- The removable right-hand side cover of a patrol robot's base; it comes off sideways to free the wheels.
- Datum: centre plane (x, outward), torso axis (y, tail positive), ground (z).
- It continues a fixed hood from x 203. There the outline is an arch from y -368 to 383, with its rim at z 72 and its top at z 314.
- Wheels: radius 106.5 at y -207 and 90 at y 178; outer faces at x 267.
- Bonded wheel covers close the wheel openings from outside. Their hollows are half circles on upright legs, and widen inward at 10° all round. At x 313 they are: front, radius 109 about (y -199, z 110); rear, radius 94 about (179, 80).
- A range sensor with a 12 mm nose looks out at each end, at x 240 and z 126.
- A rib bonded in behind the seam edge plugs into the hood with four pegs; a block bonded in at the rim takes two screws from below.
- Half width with wheel covers: 315 at most.
- Rain, sun, knocks from bags and feet. 50 a year, no injection moulding.

A smooth shell 750 mm long, at 50 a year, suits vacuum forming: one mould half and a sheet. I use ABS, which forms well and takes knocks, with a 3 mm wall, and paint it against the sun.

The shape has to leave the mould toward the seam. So every section is shorter and lower than the one before it: the top falls from about 314 mm at the seam to 170 mm at the outer side, where the skin ends at x 304. That leaves 11 mm of the half width for the wheel covers.

The router trims the rim at z 72 and the seam edge at x 203.25, which leaves a 0.25 mm gap, so the pod can come off without scraping the hood. It also cuts the wheel openings, with radii of 113 and 98 mm. The bonded covers stand over them and hide the cut edges.

The two 12 mm sensor holes are drilled square to the skin, so each sensor sits flush on the curved corner.

CAD program (build123d, mm):

```python
"""Right pod. It is drawn at positive x and then mirrored, so in the result outward is -x."""

import functools
import math
from build123d import *

RIM_Z = 72
SEAM_X = 203
SEAM_GAP = 0.25
POD_WALL = 3
ARCH = [(-1, 0), (-0.989, 0.2), (-0.958, 0.39), (-0.888, 0.57), (-0.76, 0.725), (-0.55, 0.865), (-0.28, 0.962), (0, 1),
        (0.28, 0.98), (0.55, 0.895), (0.76, 0.75), (0.888, 0.585), (0.958, 0.4), (0.989, 0.205), (1, 0)]
POD_ROWS = [(196, 0, -370, 385, 315, 10), (228, 0.8, -363, 376, 308, 17), (255, 2, -352, 362, 293, 30), (276, 3.3, -339, 345, 272, 46),
            (291, 4.4, -319, 320, 245, 65), (300, 5.2, -290, 287, 210, 79), (304, 5.6, -250, 245, 170, 87)]
FRONT_ARCH, REAR_ARCH = (-199, 125, 235), (179, 110, 190)
ARC_WIDTH = 9
COVER_RIM = 7
SONAR_D = 12
CORNER_SONAR = (240, 126)


def tan(degrees):
    return math.tan(math.radians(degrees))


def polar(r, degrees):
    return r * math.cos(math.radians(degrees)), r * math.sin(math.radians(degrees))


def room(x0, x1, y0, y1, z0, z1):
    """The box between these planes."""
    return Solid.make_box(x1 - x0, y1 - y0, z1 - z0, Plane((x0, y0, z0)))


def rod(d, start, way, length):
    return Solid.make_cylinder(d / 2, length, Plane(start, z_dir=way))


def grown(points, by, closed=False):
    """An outline that runs clockwise, moved outward."""
    n, out = len(points), []
    for k, (u, v) in enumerate(points):
        a, b = (points[k - 1], points[(k + 1) % n]) if closed else (points[max(k - 1, 0)], points[min(k + 1, n - 1)])
        du, dv = b[0] - a[0], b[1] - a[1]
        out.append((u - by * dv / math.hypot(du, dv), v + by * du / math.hypot(du, dv)))
    return out


def base_section(row, off, side=1):
    """One arch of the base, off outside the skin. It runs on below the rim."""
    x, lean, nose, tail, top, slope = row
    along, across = polar(off, slope)
    line = [(-u * nose if u < 0 else u * tail, RIM_Z + w * (top - RIM_Z)) for u, w in ARCH]
    line = grown([(nose - 2, RIM_Z - 40), *line, (tail + 2, RIM_Z - 40)], along)
    points = [Vector(side * (x + across - (z - RIM_Z) * tan(lean)), y, z) for y, z in line]
    return Wire([Edge.make_spline(points, parameters=list(range(len(points)))), Edge.make_line(points[-1], points[0])])


@functools.cache
def pod_body(off=0):
    return Solid.make_loft([base_section(r, off) for r in POD_ROWS])


def arch_outline(arch, off, x):
    """A wheel arch: two upright legs under a half circle."""
    y, r, spring = arch[0], arch[1] + off, arch[2] - arch[1]
    a, b, c, d = (Vector(x, y + s * r, z) for s, z in ((-1, RIM_Z - 60), (-1, spring), (1, spring), (1, RIM_Z - 60)))
    return Wire([Edge.make_line(a, b), Edge.make_three_point_arc(b, (x, y, spring + r), c), Edge.make_line(c, d), Edge.make_line(d, a)])


def arch_opening(arch):
    return Solid.extrude(Face(arch_outline(arch, -ARC_WIDTH - COVER_RIM + 4, 240)), (90, 0, 0))


def on_skin(body, start, way):
    """The plane on a body's skin where a line from inside leaves it; its z points out."""
    hits = body.find_intersection_points(Axis(start, way))
    point, normal = max(hits, key=lambda hit: hit[0].dot(Vector(way)))
    return Plane(point, z_dir=normal if normal.dot(Vector(way)) > 0 else -normal)


@functools.cache
def corner_sonar(end):
    return on_skin(pod_body(), (CORNER_SONAR[0], 0, CORNER_SONAR[1]), (0, end, 0))


def sonar_hole(plane):
    return rod(SONAR_D, plane.origin - plane.z_dir * 8, plane.z_dir, 12)


@functools.cache
def make_left_pod():
    with BuildPart() as pod:
        add(pod_body())
        add(pod_body(-POD_WALL), mode=Mode.SUBTRACT)
        add(room(SEAM_X + SEAM_GAP, 400, -500, 500, RIM_Z, 400), mode=Mode.INTERSECT)
        for arch in (FRONT_ARCH, REAR_ARCH):
            add(arch_opening(arch), mode=Mode.SUBTRACT)
        for end in (-1, 1):
            add(sonar_hole(corner_sonar(end)), mode=Mode.SUBTRACT)
    return pod.part


part = make_left_pod()

with BuildPart() as other:
    add(part.mirror(Plane.YZ))

result = other.part
```
